Front cover of the channel in which two gripper slides run. It holds the slides in and shuts the greased channel toward the wafer.

- Datum: the head's axis and the channel's front face, on which the cover lies.
- Channel piece: 20 mm wide and 38 mm long, with a 10 mm way between walls 5 mm thick.
- Each slide's toe presses the cover away from the channel with up to 86 N. Its flat begins 4.3 mm off the axis when open and moves 3.6 mm inward at most.
- A finger 7 mm wide leaves each slide through the cover. Its root begins 10 mm off the axis when open and comes in to 6.4 mm.
- Room in front: 5 mm to the jaws, screw heads included; 21 mm wide and 20.4 mm either side of the axis.
- The toes slide on it at every grip.
- Quantity: 80 a year.

Two limits set the middle of this plate. It must reach more than 4.3 mm off the axis to stay under the open toes, and less than 6.4 mm to miss the closed fingers. A web 12 mm long, 6 mm each way, does both.

From the web, a slot 8 mm wide runs out through each end for the finger. That leaves an H, which is laser-cut from 420 stainless steel. It is then hardened and ground, because the toes rub on it under load.

Four M2.5 screws, 15 x 30 mm apart, sit over the channel's walls. Two toes pull with 172 N, or 43 N a screw. Each rail beside a slot is 6 mm wide and 2 mm thick. At the web's edge, 9 mm from the screw, it sees 43 × 9 / 4 mm³ = 97 MPa, which is little for hardened steel. With 2 mm of plate, 3 mm remain in front for the 2.5 mm screw heads.

CAD program (OpenSCAD, mm):

```openscad
// Guide cover. Hardened and ground, it keeps the slides in the guide and closes it toward the wafer; their toes bear under its web through the whole stroke.

$fn = 96;

EDGE = 0.5;
CLEAR = 2.9;  // M2.5
GUIDE_W = 20;
GUIDE_L = 38;
GUIDE_SCREWS = [15, 30];
GUIDE_COVER_T = 2;
GUIDE_COVER_WEB = 12;
SLIDE_W = 7;

module corners(width, depth) {
    for (x = [-1, 1], y = [-1, 1])
        translate([x * width / 2, y * depth / 2])
            children();
}

module rounded_rectangle(width, depth, r) {
    offset(r = r)
        square([width - 2 * r, depth - 2 * r], center = true);
}

module cover() {
    linear_extrude(GUIDE_COVER_T)
        difference() {
            rounded_rectangle(GUIDE_W, GUIDE_L, 1);
            for (y = [-1, 1])
                translate([0, y * (GUIDE_COVER_WEB + GUIDE_L) / 2])
                    rounded_rectangle(SLIDE_W + 2 * EDGE, GUIDE_L, EDGE);
            corners(GUIDE_SCREWS[0], GUIDE_SCREWS[1])
                circle(d = CLEAR);
        }
}

cover();
```
